A line worker shuts a pole-top fuse from the ground with a long stick, often off line. Design the part that guides the tube's upper contact home, stops it, and keeps rain off it.

Datum: the fixing bolt's axis where it meets this part's inner face. As hung, x follows the bolt down the insulator and z points forward, away from it.

- Fixing: one M10 bolt through a steel tab 44 mm wide that ends at z 14. Contact strips 2.2 mm thick in all lie between.
- The contact's nose has a 6 mm radius and is 17 mm wide. It must stop with its centre at x 34.6, z 95.4, arriving from the front.
- Stopping load: 180 N toward the insulator.
- A spring leaf 30 mm wide stands inside, with its tip at x 20, z 126. It needs room to flex 6 mm.
- An insulator shed's rim reaches z -10 from x 21 down.
- Outdoors for twenty years; 20,000 a year.

Guide, stop and roof can all come from one sheet: 2 mm S355, formed in a progressive die and hot-dip galvanised.

It is a channel 52 mm wide outside, 48 mm inside, so it straddles the 44 mm tab and cannot turn far on its single bolt. Its back is the roof as hung, and runs from z -16 to z 127. The cheeks are cut away near the shed. A lip at the roof's front edge is bent down as an eave.

The front corners of the cheeks flare out at 45° and steer a nose that arrives to one side.

The stop is two ledges folded inward from the cheeks, their front edges at z 89.3, right behind the nose. Only 6 mm is left between them, so the 17 mm nose lands on both. They take the load edge-on, 18 mm deep at the root: 90 N x 18 mm / 108 mm³ = 15 MPa. A relief in front of each ledge lets it fold without tearing the cheek.

CAD program (FreeCAD, mm):

```python
"""Hood. Sheds rain from the upper contact; its flared corners lead the nose in, and two ledges stop it.

x starts at the back's outer face, 2 mm above the brief's datum: an x here is the brief's x plus 2.
"""

import math

import FreeCAD as App
import Part
from FreeCAD import Vector

HOLE_M10 = 11
HOOD_W = 52
HOOD_T = 2
HOOD_R = 3
HOOD_FOOT = -16
HOOD_TOP = 127
HOOD_HEEL, FLARE_TIP = [(11, HOOD_FOOT, 4), (17, HOOD_FOOT + 9, 10)], (24, 28, 14)
CREASE, FLARE_ANGLE, LIP_L, LIP_ANGLE = ((37, 92), (7, HOOD_TOP)), 45, 13, 50
LEDGE_X, LEDGE_Z, LEDGE_H, LEDGE_L = 32, 89.3, 18, 18  # the closing stop behind the nose


def rounded(*corners):
    """A polygon; a third number on a corner is its radius."""
    points = [Vector(c[0], c[1], 0) for c in corners]
    turns = []
    for i, corner in enumerate(corners):
        p = points[i]
        if len(corner) == 2:
            turns.append([p])
            continue
        radius = corner[2]
        back = (points[i - 1] - p).normalize()
        ahead = (points[(i + 1) % len(points)] - p).normalize()
        half = back.getAngle(ahead) / 2
        reach = radius / math.tan(half)
        middle = p + (back + ahead).normalize() * (radius / math.sin(half) - radius)
        turns.append([p + back * reach, middle, p + ahead * reach])

    edges = []
    for i, turn in enumerate(turns):
        edges.append(Part.LineSegment(turns[i - 1][-1], turn[0]).toShape())
        if len(turn) == 3:
            edges.append(Part.Arc(*turn).toShape())
    return Part.Face(Part.Wire(edges))


def channel(width, height, t, r):
    """A U section, its back on the x axis."""
    y = width / 2
    return rounded((-y, height), (-y, 0, r + t), (y, 0, r + t), (y, height),
                   (y - t, height), (y - t, t, r), (t - y, t, r), (t - y, height))


def flange(start, end, normal, angle, t, r, outline):
    """A flap bent toward normal from the edge start-end of a sheet's face; its outline has x along that edge."""
    start, normal = Vector(*start), Vector(*normal)
    edge = Vector(*end) - start
    length = edge.Length
    axis = Vector(1, 0, 0)
    section = Part.Face(Part.makePolygon([Vector(0, 0, 0), Vector(length, 0, 0), Vector(length, 0, -t),
                                          Vector(0, 0, -t), Vector(0, 0, 0)]))
    bend = section.revolve(Vector(0, 0, r), axis, angle)
    flap = rounded((0, 0), (length, 0), *outline).extrude(Vector(0, 0, -t))
    flap = flap.rotated(Vector(0, 0, r), axis, angle)
    place = App.Placement(start, App.Rotation(edge, normal.cross(edge), normal, "ZXY"))
    return bend.fuse(flap).removeSplitter().transformed(place.toMatrix())


(x0, z0), (x1, z1) = CREASE
inside, relief = HOOD_W / 2 - HOOD_T, LEDGE_X - HOOD_T
web = inside - HOOD_R
ledge = [(LEDGE_X, LEDGE_Z - LEDGE_H), (LEDGE_X, LEDGE_Z), (relief, LEDGE_Z, 1), (relief, z0, 1)]  # a relief for its bend

body = channel(HOOD_W, x0 + 1, HOOD_T, HOOD_R).rotated(Vector(0, 0, 0), Vector(0, 0, 1), -90)
body = body.translated(Vector(0, 0, HOOD_FOOT)).extrude(Vector(0, 0, HOOD_TOP - HOOD_FOOT))

side = rounded((0, HOOD_FOOT), *HOOD_HEEL, *ledge, *CREASE, (0, HOOD_TOP))
side = side.rotated(Vector(0, 0, 0), Vector(1, 0, 0), 90).translated(Vector(0, HOOD_W, 0))
body = body.common(side.extrude(Vector(0, -2 * HOOD_W, 0)))

flare = flange((x0, HOOD_W / 2, z0), (x1, HOOD_W / 2, z1), (0, 1, 0), FLARE_ANGLE, HOOD_T, HOOD_R, [FLARE_TIP])
tab = flange((LEDGE_X, inside, LEDGE_Z), (LEDGE_X, inside, LEDGE_Z - LEDGE_H), (0, -1, 0), 90, HOOD_T, HOOD_R,
             [(LEDGE_H / 2, LEDGE_L, 2), (0, LEDGE_L, 1)])
lip = flange((HOOD_T, -web, HOOD_TOP), (HOOD_T, web, HOOD_TOP), (1, 0, 0), LIP_ANGLE, HOOD_T, HOOD_R,
             [(2 * web, LIP_L, 3), (0, LIP_L, 3)])
flaps = Part.Compound([flare, tab])
mirrored = flaps.mirror(Vector(0, 0, 0), Vector(0, 1, 0))
for flap in flaps.Solids + mirrored.Solids + lip.Solids:
    body = body.fuse(flap)

hole = Part.makeCylinder(HOLE_M10 / 2, 3 * HOOD_T, Vector(-HOOD_T, 0, 0), Vector(1, 0, 0))

result = body.cut(hole).removeSplitter()
Part.show(result)
```
